Grippers are screwed to this part, the last turning piece of the robot. Its outer face must follow ISO 9409-1-40-4-M6: Ø50 spigot, Ø25 centring bore, four M6 on Ø40 and one 6 mm pin hole on the same circle. A drilled mark on its rim must face the one on the wrist's tilt body when this last axis stands at zero.

Measured along its axis from the wrist's tilt axis, that face lies at 85 mm. Two angular-contact bearings, 25 × 42 × 9, stand at 38–47 and 53–62, and a lip seal for Ø30 at 63–69. A bevel gear with a 16 mm bore and a 5 × 5 × 12 key drives it from behind. The gear's hub ends at 38 and presses the rear bearing. A 1 mm shim inside that bearing sets how far.

Load: 20 kg, centred 100 mm ahead of the face, plus 56 Nm of peak torque. Coolant wets the face. 1,500 a year.

One turned piece in 42CrMo4 joins the standard face to its shaft, with nothing to work loose between the two.

The shaft steps down from the face: Ø30 for the seal, Ø25 for both bearings, Ø16 for the gear. All goes on from the rear. The front bearing stops against the Ø30 shoulder. The Ø25 seat ends at 39, so the shim bears on its shoulder while the gear's hub presses the rear inner ring.

The Ø16 end is the weak place. At 56 Nm its full section bears 56,000 / 804 = 70 MPa in shear, well within this steel even with a 3 mm keyseat. The gear is a press fit there, and an M5 thread in the end takes the screw that holds it.

The head is 15 mm thick, and the M6 threads end blind in it, 11 mm deep. The seal stands still only 1 mm behind the head: through threads would let a screw that reaches in more than 16 mm tear the seal and jam the axis. The tapping drill's point ends at 14.4 mm, which leaves 0.6 mm of steel. The tool adapter's screws reach in 10.5 mm, so they fit. A screw that reaches in more than 11 mm jams at the thread's end before it clamps the gripper, so the gripper's fitting instructions must give 11 mm as the limit. Seats are ground, and nickel plating guards the exposed face against coolant.

CAD program (CadQuery, mm):

```python
"""Tool flange."""

from math import radians, tan
import cadquery as cq

LEAD_IN = 0.5
JIG_POINT = 118
SLIP = 0.04
SEAT = 0.01
PRESS = 0.03
MARK_D = 3
FLANGE_X = 85
KEY_W, KEY_H, KEY_LENGTH, KEY_SHAFT, KEY_Z = 5, 5, 12, 16, 31.5
SHIM_T = 1
REAR_BEARING_X = 38
FLANGE_D, FLANGE_BORE, FLANGE_PIN = 50, 25, (0, 20)
SCREW_CIRCLE = 40
END_Z = 24


def drilled(d, depth, drill, deep, point=140):
    """A hole's cutter, down from the origin: d to depth, then the drill to deep and its point."""
    r = drill / 2
    profile = [(0, 1), (d / 2, 1), (d / 2, -depth)]
    if deep > depth:
        profile += [(r, -depth), (r, -deep)]
    profile.append((0, -deep - r / tan(radians(point / 2))))
    return cq.Workplane("XZ").polyline(profile).close().revolve(360, (0, 0), (0, 1))


# turned blank, with a lead-in chamfer on each standing edge
shaft_r = (KEY_SHAFT + PRESS) / 2
bearing_r = (25 + SEAT) / 2
collar_r = 30 / 2
flange_r = (FLANGE_D - SLIP) / 2
bore_r = FLANGE_BORE / 2
shoulder_z = REAR_BEARING_X + SHIM_T

blank = (
    cq.Workplane("XZ")
    .polyline([
        (0, END_Z),
        (shaft_r - LEAD_IN, END_Z),
        (shaft_r, END_Z + LEAD_IN),
        (shaft_r, shoulder_z),
        (bearing_r - LEAD_IN, shoulder_z),
        (bearing_r, shoulder_z + LEAD_IN),
        (bearing_r, 62),
        (collar_r - LEAD_IN, 62),
        (collar_r, 62 + LEAD_IN),
        (collar_r, 70),
        (flange_r - LEAD_IN, 70),
        (flange_r, 70 + LEAD_IN),
        (flange_r, FLANGE_X - LEAD_IN),
        (flange_r - LEAD_IN, FLANGE_X),
        (bore_r + LEAD_IN, FLANGE_X),
        (bore_r, FLANGE_X - LEAD_IN),
        (bore_r, 79),
        (0, 79),
    ])
    .close()
    .revolve(360, (0, 0), (0, 1))
)

# tool screws, M6: blind, so that no long screw reaches the seal behind the head
tool_screw = drilled(6, 11, 5.0, 11 + 2.5 * 1.0).val()
tool_screws = (
    cq.Workplane("XY", origin=(0, 0, FLANGE_X))
    .polarArray(SCREW_CIRCLE / 2, 45, 360, 4)
    .eachpoint(lambda loc: tool_screw.moved(loc), useLocalCoordinates=True)
)

# tool pin, reamed
tool_pin = drilled(6, 8, 5.8, 8 + 1).translate((*FLANGE_PIN, FLANGE_X))

# end screw, M5
end_screw = (
    drilled(5, 13, 4.2, 13 + 2.5 * 0.8)
    .rotate((0, 0, 0), (1, 0, 0), 180)
    .translate((0, 0, END_Z))
)

# keyseat
key_depth = KEY_H / 2 + 0.5
keyseat = (
    cq.Workplane("YZ", origin=(KEY_SHAFT / 2 - key_depth, 0, KEY_Z))
    .rect(KEY_W, KEY_LENGTH)
    .extrude(key_depth + 1)
    .edges("|X")
    .fillet(KEY_W / 2 - 0.1)
)

# zero mark
zero_mark = (
    drilled(MARK_D, 0.5, MARK_D, 0.5, JIG_POINT)
    .rotate((0, 0, 0), (0, 1, 0), 90)
    .translate((FLANGE_D / 2, 0, 74))
)

result = (
    blank
    .cut(tool_screws)
    .cut(tool_pin)
    .cut(end_screw)
    .cut(keyseat)
    .cut(zero_mark)
)
```
